- Three of these gears share the load between a central pinion and a fixed internal ring in a small 9:1 robot joint.
- Gear data: module 0.4, 20° pressure angle. Pinion 10 teeth, shift +0.4, tips 5 mm across. Ring 80 teeth, shift −1.0, tips 30.7 mm across.
- Centre distance to the pinion: 8.85 mm.
- It turns on a bronze bush, 6.03 mm outside and 5 mm long, which must stay fixed in the gear.
- Axial room: 5.2 mm between two hardened washers 8 mm across.
- Round posts leave a radius of 7.4 mm free about its axis.
- Load at peak: 226 N on the bush, 113 N at each mesh, reversing; up to 1,010 rpm on its pin.
- Greased for life. It is slid endwise into both meshes.
- 60,000 a year.

At 60,000 a year a spur gear with a plain bore belongs in a powder press: the teeth come out formed. It is sintered steel, hardened for the reversing tooth load.

- Thirty-four teeth with a shift of −0.27 mesh with both pinion and ring at 8.85 mm.
- Tips are held to 14.1 mm, which leaves about 0.38 mm to the posts.
- Width is 5 mm, the bush's own length, and leaves 0.2 mm of end play. The tooth load is then 113 / (5 × 0.4) = 57 MPa before the form factor.
- The 6 mm bore grips the bush by 0.03 mm. More than 3 mm of steel stands between bore and tooth roots.
- Tooth tips are chamfered 0.3 mm at both ends, so the gear finds its way into mesh.

Hardening moves the part, so the bore is ground afterwards in a chuck that holds the teeth at their pitch line. The faces are ground too, since they run on the washers.

CAD program (FreeCAD, mm):

```python
"""Planet."""

from math import acos, cos, degrees, pi, radians, sin, tan
import FreeCAD as App
import Part
from FreeCAD import Vector

LEAD_IN = 0.3
MODULE, PRESSURE_ANGLE = 0.4, 20
SUN_TEETH = 10
PLANET_TEETH = 34
SUN_SHIFT = 0.4  # planets and ring are shifted to mesh on the dowels' circle
PLANET_W = 5
PLANET_TIP_D = 14.1
BUSH_D = 6
PIN_PCD = 17.7
PLANET_R = PIN_PCD / 2
ORIGIN, AXIS_Z = Vector(0, 0, 0), Vector(0, 0, 1)


def polar(radius, angle):
    return Vector(radius * cos(radians(angle)), radius * sin(radians(angle)), 0)


def spaced(count, first=0):
    return [first + k * 360 / count for k in range(count)]


def involute(angle):
    return tan(angle) - angle


def mesh_shift(teeth):
    """The profile shift that a pair needs on PLANET_R centres; teeth is the sum of an outer pair, the difference of an inner one."""
    alpha = radians(PRESSURE_ANGLE)
    working = acos(MODULE * teeth / 2 * cos(alpha) / PLANET_R)
    return teeth * (involute(working) - involute(alpha)) / (2 * tan(alpha))


PLANET_SHIFT = mesh_shift(SUN_TEETH + PLANET_TEETH) - SUN_SHIFT


def half_section(*corners):
    """A face to revolve about Z, from corners given as (diameter, z)."""
    points = [Vector(d / 2, 0, z) for d, z in corners]
    return Part.Face(Part.makePolygon(points + points[:1]))


def gear_outline(teeth, shift=0.0, thinning=0.0, tip_d=None, root_d=None):
    """Involute spur teeth with one tooth on +X; the roots are full arcs unless root_d is given."""
    alpha = radians(PRESSURE_ANGLE)
    base = MODULE * teeth / 2 * cos(alpha)
    tip = (tip_d or MODULE * (teeth + 2 + 2 * shift)) / 2
    root = (root_d or MODULE * (teeth - 2.5 + 2 * shift)) / 2
    foot = root if root_d else max(base, root + 0.25 * MODULE)

    def half_angle(r):
        at = acos(min(1, base / r))
        return degrees((pi / 2 + 2 * shift * tan(alpha) - thinning / MODULE) / teeth + involute(alpha) - involute(at))

    radii = [foot + (tip - foot) * f for f in ((0, 0.5, 1) if root_d else (0, 0.1, 0.3, 0.65, 1))]
    step = 360 / teeth
    points = [*[polar(r, -half_angle(r)) for r in radii], polar(tip, 0), *[polar(r, half_angle(r)) for r in reversed(radii)],
              polar(root, step / 2), polar(foot, step - half_angle(foot))]
    tooth = [Part.Arc(*points[k:k + 3]).toShape() for k in range(0, len(points) - 1, 2)]
    return Part.Face(Part.Wire([edge.rotated(ORIGIN, AXIS_Z, a) for a in spaced(teeth) for edge in tooth]))


def planet_teeth():
    return gear_outline(PLANET_TEETH, PLANET_SHIFT, tip_d=PLANET_TIP_D)


blank = PLANET_TIP_D + 2 * LEAD_IN
bush_rim = BUSH_D + 2 * LEAD_IN
blank_rim = blank - 4 * LEAD_IN  # leads the teeth into mesh
section = half_section((bush_rim, 0), (blank_rim, 0), (blank, 2 * LEAD_IN), (blank, PLANET_W - 2 * LEAD_IN),
                       (blank_rim, PLANET_W), (bush_rim, PLANET_W), (BUSH_D, PLANET_W - LEAD_IN), (BUSH_D, LEAD_IN))
section.rotate(ORIGIN, AXIS_Z, 180 / PLANET_TEETH)  # the seam falls between two teeth
planet = section.revolve(ORIGIN, AXIS_Z, 360)
planet = planet.common(planet_teeth().extrude(Vector(0, 0, PLANET_W)))

result = planet
Part.show(result)
```
